A vacuum lifter and its sheet hang from this pin, 5.5 kN in all, and sway as an operator walks them along. The pin lies level in two 6 mm cheeks with 20 mm bores, whose outer faces are 13.5 mm each side of the centre. The cheeks are welded to the two sides of the trolley's 15 mm plate; all three are rolled plate, and painted. Between them hangs a forged eye, 13 mm thick with a rounded inside 28 mm wide, so it touches the pin over a small patch at the middle. The pin must be removable with ordinary spanners, must not work loose, and must not squeeze the cheeks together. We need 200 a year.

Bending is mild: 2.75 kN at 10.5 mm on a 19.9 mm shank gives 37 MPa. The small contact patch under the swaying eye is what asks for a hard surface, so I turn the pin from quenched and tempered 42CrMo4 and zinc-plate it.

The shank is 30.3 mm long, 3.3 more than the nominal distance over the cheeks. A washer and an M12 lock nut therefore tighten on the pin's shoulder and leave the cheeks unsqueezed. The thread is 21 mm long, enough for both, with a relief at its root. At the other end a 26 mm head, 5 mm thick, has two milled flats 22 mm apart. They hold the pin while the nut is turned.

The 3.3 mm is there for rolled plate. Each plate can be up to about 1 mm over its size, so the three with their paint can measure almost 30 mm. With a shank of 27.3 mm, enough for plates that are true to size, the nut would then squeeze the cheeks by up to 2.7 mm. The end play that the longer shank leaves does no harm, as the head and the washer still cover the bores.

The part in CadQuery (millimetres):

```python
"""Hanger pin, drawn upright on its head: z runs along the pin, and z = 0 is the head's inner face, 13.5 mm from the centre between the cheeks."""

import cadquery as cq

RELIEF_W, RELIEF_D = 3, {10: 7.7, 12: 9.4}  # thread reliefs, their diameters to DIN 76
EDGE = 0.5  # chamfer of turned edges
LEAD = 1  # lead-in chamfer
TROLLEY_T = 15
HANGER_BORE = 20
CHEEK_T = 6
HANGER_PIN_D, HANGER_GRIP, HANGER_HEAD, HANGER_THREAD_L = HANGER_BORE - 0.1, TROLLEY_T + 2 * CHEEK_T + 3.3, (26, 5), 21  # the grip has room for three plates over their size, and their paint
HANGER_FLATS = 22  # a spanner holds the pin here against its lock nut

flats = cq.Workplane("XY").rect(HANGER_FLATS, 2 * HANGER_HEAD[0]).extrude(-HANGER_HEAD[1])

pin = (
    cq.Workplane("XY")
    .circle(HANGER_HEAD[0] / 2)
    .extrude(-HANGER_HEAD[1])
    .faces("<Z")
    .edges()
    .chamfer(LEAD)
    .intersect(flats)
)
pin = (
    pin.faces(">Z")
    .workplane(origin=(0, 0, 0))
    .circle(HANGER_PIN_D / 2)
    .extrude(HANGER_GRIP)
    .faces(">Z")
    .edges()
    .chamfer(EDGE)
)
pin = (
    pin.faces(">Z")
    .workplane(origin=(0, 0, 0))
    .circle(RELIEF_D[12] / 2)
    .extrude(RELIEF_W)
    .faces(">Z")
    .workplane(origin=(0, 0, 0))
    .circle(12 / 2)  # M12
    .extrude(HANGER_THREAD_L - RELIEF_W)
    .faces(">Z")
    .edges()
    .chamfer(LEAD)
)

result = pin
```
